On a fixed 50 mm axle, a rope sheave must stay midway between two bracket plates whose inner faces are 360 mm apart. The sheave's bearings end 17.25 mm either side of its middle. Their inner rings, which stand still, are about 60 mm across; the turning outer rings begin at about 71 mm. Design the piece that fills the space on each side. It takes only the rope's small sideways pull, in acid fumes. 72 are needed a year, and it must go in while the axle is being pushed through.

Between the bearing and the bracket plate there are 180 − 17.25 = 162.75 mm. The spacer is 162.25 mm long, half a millimetre less, so that it drops in freely while the axle is pushed through. The sheave can then drift 1 mm in all, which the rope does not notice.

A tube of 60.3 mm with a 4.8 mm wall suits both neighbours. Its bore is 50.7 mm and slides over the axle, but only if the tube is ordered as cold-drawn precision tube with a smooth bore. Ordinary structural tube may be 1% small outside and 10% thick in the wall, which leaves a bore of only 49.2 mm, and a welded one has a bead inside too. Its end bears on almost the full face of the standing inner ring, and stays 5 mm clear of the turning outer ring all round.

With so little side pull, S235 is ample, and no face needs machining: the tube is sawn to length. Zinc plating covers it inside and out, where paint would close up the clearance on the axle. Acid fumes eat zinc in time, so it needs a look at each service.

The part in CadQuery (millimetres):

```python
"""Long spacer. On each side of a single sheave."""

import cadquery as cq

END_FLOAT = 0.5
CHEEK_X = 180
SHEAVE_BEARING, SHEAVE_CIRCLIP = (50, 80, 16), (83.5, 2.5, 2.65, 7, 8.5)  # 6010; DIN 472 80 x 2.5
SHEAVE_W = 2 * SHEAVE_BEARING[2] + SHEAVE_CIRCLIP[1]
SPACER_D = 60.325
SPACER_WALL = 4.8
LONG_SPACER_L = CHEEK_X - SHEAVE_W / 2 - END_FLOAT
diameter = SPACER_D
wall = SPACER_WALL
length = LONG_SPACER_L

result = (
    cq.Workplane("XY")
    .circle(diameter / 2)
    .circle(diameter / 2 - wall)
    .extrude(length)
)
```
